A palletizing arm's forearm consists of two metal end pieces and the tube between them. Each kilogram here loads the elbow and shoulder.

- The end pieces' shoulders are 590 mm apart. Their spigots, 91.7 mm in diameter, enter the tube by 60 mm at the elbow and 45 mm at the wrist.
- Each spigot has two opposite 6 mm cross pins on the horizontal diameter, 10 mm from the elbow shoulder and 22 mm from the wrist shoulder. They set the wrist's angle to the elbow.
- Clamp bands 12 mm wide go round the outside over the pins.
- Loads: 580 N m of vertical bending at the elbow, 81 N m of twist, 600 N at the wrist axis, 810 mm from the elbow.
- Wires run inside. 150 a year.

Drawn 6061 tube, 100 mm outside with a 4 mm wall, leaves a gap of 0.15 mm round the spigots for epoxy. That holds for a bore of 92 mm: a wall 0.15 mm too thick closes the gap, and the usual tolerances of drawn tube allow that. So the bore is gauged at both ends, and where it is tighter it is turned out to 92 mm over the spigot's length. Its section modulus is about 27,800 mm³, so 580 N m gives 21 MPa and the twist adds under 2 MPa of shear.

Stiffness matters more. Taken as one 810 mm cantilever, it sags 600 x 810³ / (3 x 69,000 x 1.39 million) = 1.1 mm. A thinner wall would add to that for little weight saved.

The tube is sawn to 590 mm and slotted for the pins. Each slot is 6.1 mm across, so the pins fix the angle, and 8 mm along, so a small error in the sawn length does no harm. The slots lie on the neutral axis of vertical bending, where they cost least strength, and are short enough for the bands to cover them.

The part in CadQuery (millimetres):

```python
"""Forearm tube."""

import cadquery as cq

FORE_TUBE_D, FORE_TUBE_WALL = 100, 4
ROOT_END_FLARE = 32
WRIST_END_FLARE = 10
PIN_SLOT = (8, 6.1)  # along the tube, and across it
FOREARM_HOUSING_BRANCH = 106
PITCH_HOUSING_BRANCH = 72
FOREARM = 810
FORE_TUBE_LENGTH = FOREARM - FOREARM_HOUSING_BRANCH - ROOT_END_FLARE - PITCH_HOUSING_BRANCH - WRIST_END_FLARE
FORE_CLAMPS = (148, 706)

ROOT_END_PIN = FORE_CLAMPS[0] - FOREARM_HOUSING_BRANCH
WRIST_END_PIN = FOREARM - FORE_CLAMPS[1] - PITCH_HOUSING_BRANCH

# The slots take up what the sawn length strays, and are filled with the epoxy.
link_pins = [(0, ROOT_END_PIN - ROOT_END_FLARE), (0, FORE_TUBE_LENGTH + WRIST_END_FLARE - WRIST_END_PIN)]

slots = (
    cq.Workplane("YZ")
    .pushPoints(link_pins)
    .slot2D(*PIN_SLOT, angle=90)
    .extrude(FORE_TUBE_D, both=True)
)

tube = (
    cq.Workplane("XY")
    .circle(FORE_TUBE_D / 2)
    .circle(FORE_TUBE_D / 2 - FORE_TUBE_WALL)
    .extrude(FORE_TUBE_LENGTH)
    .cut(slots)
)

result = tube
```
